In a small servo motor the rear bearing locates the shaft, and this part keeps its outer ring in the bracket. Measured from the bracket's front face on the shaft axis, the ring is 32 mm across and stands 0.15 mm proud; anything inside 27 mm diameter is shield and must not be touched. The bracket has three M2.5 threads at 20.4 mm radius, at 60, 180 and 300 degrees, within a rim of 53.4 mm inside diameter. A socket on a circuit board ends 2.1 mm in front of the bracket and may come 0.5 mm nearer. It is 13 mm wide, centred at 90 degrees, and lies between 12 and 21.5 mm from the axis; its board is 4 mm further forwards. The shaft can pull forwards with 74 N. The motor is closed and warm, up to about 85 °C, and 60,000 are built a year.

Little height is free: 2.1 mm, less 0.15 for the proud ring and 0.5 for the socket's variation, leaves 1.45. A flat washer of 1.21 mm DC01 steel fits, with 0.24 mm to spare at worst. The screws' pan heads, 5 mm across and 2.1 mm high, reach 3.46 mm in front of the bracket, but they pass beside the socket with 1.2 mm to spare and stay 2.1 mm off its board at worst. Its holes and rim are cut in one stroke of a compound die, so they stay concentric. Zinc plating keeps off rust.

The 28.5 mm hole lets the plate reach 1.75 mm over the ring, whose rounded corner leaves about 1.1 mm to bear on, and stay clear of the shield. Because the ring stands proud, the screws pull the plate onto the ring first, and it is truly clamped. A 74 N pull is only 25 N a screw.

The 48 mm outside leaves 2.15 mm of steel beyond the 2.9 mm screw holes, and 2.7 mm to the bracket's rim.

CAD program (CadQuery, mm):

```python
"""Bearing retainer. z = 0 is its own front face; the bracket's front face lies at z = 1.36."""

import math
import cadquery as cq

CLEARANCE = {2: 2.4, 2.5: 2.9, 3: 3.4}
RETAINER = (48, 28.5, 1.21)  # outside, hole, thickness
FOOT_CIRCLE_R = 20.4
FOOT_ANGLE = 60
FOOT_THREAD = 2.5


def polar(radius, angle):
    return radius * math.cos(math.radians(angle)), radius * math.sin(math.radians(angle))


def ring(radius, count, first):
    return [polar(radius, first + k * 360 / count) for k in range(count)]


FOOT_HOLES = ring(FOOT_CIRCLE_R, 3, FOOT_ANGLE)

outside, hole, thickness = RETAINER
result = (
    cq.Workplane("XY")
    .circle(outside / 2)
    .circle(hole / 2)
    .pushPoints(FOOT_HOLES)
    .circle(CLEARANCE[FOOT_THREAD] / 2)
    .extrude(thickness)
)
```
